A drone's tail splits in the middle for transport, and each half is open at the split. I'm after the plate that closes one half: 2 per aircraft, 120 a year.

The tail section is NACA 0012 with a 415 mm chord, thickened evenly towards the trailing edge, which is 3 mm high. From the leading edge, on the chord line, a fixed 20 mm spar tube ends in the plate at 100 mm. A removable 20 mm pin that ties the halves together slides through at 195 mm. The elevator turns on a 4 mm steel rod at 305 mm. That rod must not be able to slide out towards the middle. Behind the plate is a rib to glue to, which ends at 280 mm to leave room for the elevator, and 3.7 mm is left between that rib and the plane where the halves meet. It is outdoors and visible, with no real load.

A 3 mm sheet fits the 3.7 mm with room for glue and a gap of about 0.6 mm to the split plane, so the two halves never bear on each other here. ABS glues well, takes paint and is laser-cut without tooling.

The outline is the full outer section, so it also covers the skins' edges. It stops 3 mm short of the trailing edge, so that it does not stand out behind the elevator at rest. Its end is blunt, about 3.9 mm high, and survives handling.

The spar's hole is 20.2 mm, since that tube never moves. The pin's hole is 20.6 mm, because the pin must slide even if plate and rib are slightly out of line.

At 305 mm there is no hole at all: the plain sheet is the end stop for the hinge rod. The glue face stays unpainted as far as the rib reaches, 280 mm. Aft of that the sheet stands free beside the elevator and is painted on both sides, since bare ABS turns brittle in sunlight.

The model, in build123d:

```python
"""Tail cap. Closes a half of the stabiliser at the middle, and is the inner stop of its elevator's rod."""

import math
from build123d import *

PLAY = 0.2  # on the diameter of tubes that are bonded in
TRAILING_EDGE = 1.5
PIN_TUBE = (20, 2)
TAIL_CHORD = 415
TAIL_THICKNESS = 0.12
TAIL_SPAR = (20, 0.9)
TAIL_SPAR_X = -100
TIE_X = -195
TAIL_CAP = 3


def outline(*runs):
    """A closed wire through splines (lists of points) and corners (single points)."""
    runs = [run if isinstance(run, list) else [Vector(run)] for run in runs]
    edges = []
    for run, following in zip(runs, runs[1:] + runs[:1]):
        if len(run) > 1:
            edges.append(Edge.make_spline(run, parameters=list(range(len(run)))))
        if (run[-1] - following[0]).length > 1e-6:
            edges.append(Edge.make_line(run[-1], following[0]))
    return Wire(edges)


def tail_foil(y):
    return y, 0, -TAIL_CHORD, 0, TAIL_THICKNESS


def foil_point(foil, half, u):
    y, lead, trail, camber, thickness = foil
    s, chord = u * u, lead - trail
    mean = camber * ((0.8 * s - s * s) / 0.16 if s < 0.4 else (0.2 + 0.8 * s - s * s) / 0.36)
    depth = 5 * thickness * (0.2969 * u - 0.126 * s - 0.3516 * s ** 2 + 0.2843 * s ** 3 - 0.1036 * s ** 4)
    return Vector(lead - s * chord, y, chord * (mean + half * depth) + half * s * TRAILING_EDGE)


def foil_side(foil, half, inset=0.0, short=0.0):
    """Points of the upper or lower surface from the nose aft, set in by inset, ending short of the trailing edge."""
    end, points = math.sqrt(1 - short / (foil[1] - foil[2])), []
    for u in (end * k / 20 for k in range(21)):
        way = (foil_point(foil, half, u + 1e-6) - foil_point(foil, half, u)).normalized()
        points.append(foil_point(foil, half, u) + Vector(-way.Z, 0, way.X) * half * inset)
    return points


def foil_wire(foil, inset=0.0, short=0.0):
    return outline(foil_side(foil, 1, inset, short)[::-1] + foil_side(foil, -1, inset, short)[1:])


def round_holes(holes):
    with BuildSketch() as sketch:
        for x, z, diameter in holes:
            with Locations((x, z)):
                Circle(diameter / 2)
    return sketch.sketch


with BuildPart() as cap:
    with BuildSketch():
        add(Plane.XZ.to_local_coords(Face(foil_wire(tail_foil(0), short=TAIL_CAP))))
        add(round_holes([(TAIL_SPAR_X, 0, TAIL_SPAR[0] + PLAY), (TIE_X, 0, PIN_TUBE[0] + 3 * PLAY)]), mode=Mode.SUBTRACT)
    extrude(amount=TAIL_CAP / 2, both=True)

result = cap.part
```
